In the belt tensioner of a small tracked robot, one M8 jack screw has to push two stacks of disc springs equally, with 800 N in all, and this part passes the force on. Taking the screw's axis as datum, the stacks stand 36 mm to either side, each 20 mm across and guided by a sleeve of 10 mm outside diameter that an M5 screw holds against the part; the flat tip of the jack screw bears on the opposite face, and the whole unit is slid in sideways onto that tip. It works in spray and grit between two side plates 123 mm apart, and 300 are made a year.

This is a short beam pushed in the middle and held at both ends. Each stack gives 400 N at 36 mm, so the middle sees 14.4 N m.

I saw it from 12.7 by 22.2 mm flat bar in 6061-T6, 96 mm long. The stock's own faces serve as they are, and the bar clears the side plates by nearly 14 mm at each end. The 22.2 mm height backs the whole 20 mm spring.

A groove 8.5 wide and 3 deep runs the full length of the back. The M8 tip slides into it from the side as the unit goes in. It then holds the bar at the right height, with 0.25 mm of play each way.

Behind the groove 9.7 mm is left. Counting only that depth, the stress is 14,400 / (22.2 × 9.7² / 6) = 41 MPa, far below yield.

The two M5 threads go right through, so they are easy to tap and they drain.

The model, in FreeCAD:

```python
"""Thrust bar."""

import FreeCAD as App
import Part
from FreeCAD import Vector

THRUST_BAR, THRUST_GROOVE, SPRING_YS = (12.7, 96, 22.225), (8.5, 3), (-36, 36)


def make_thrust_bar():
    """Carries the two sleeves of the disc springs; its groove slides onto the jack screw's tip"""
    depth, length, height = THRUST_BAR
    part = Part.makeBox(depth, length, height, Vector(0, -length / 2, -height / 2))
    groove = Part.makeBox(
        THRUST_GROOVE[1], length, THRUST_GROOVE[0],
        Vector(depth - THRUST_GROOVE[1], -length / 2, -THRUST_GROOVE[0] / 2),
    )
    holes = [Part.makeCylinder(5 / 2, depth, Vector(0, y, 0), Vector(1, 0, 0)) for y in SPRING_YS]
    return part.cut([groove] + holes)


result = make_thrust_bar()
Part.show(result)
```
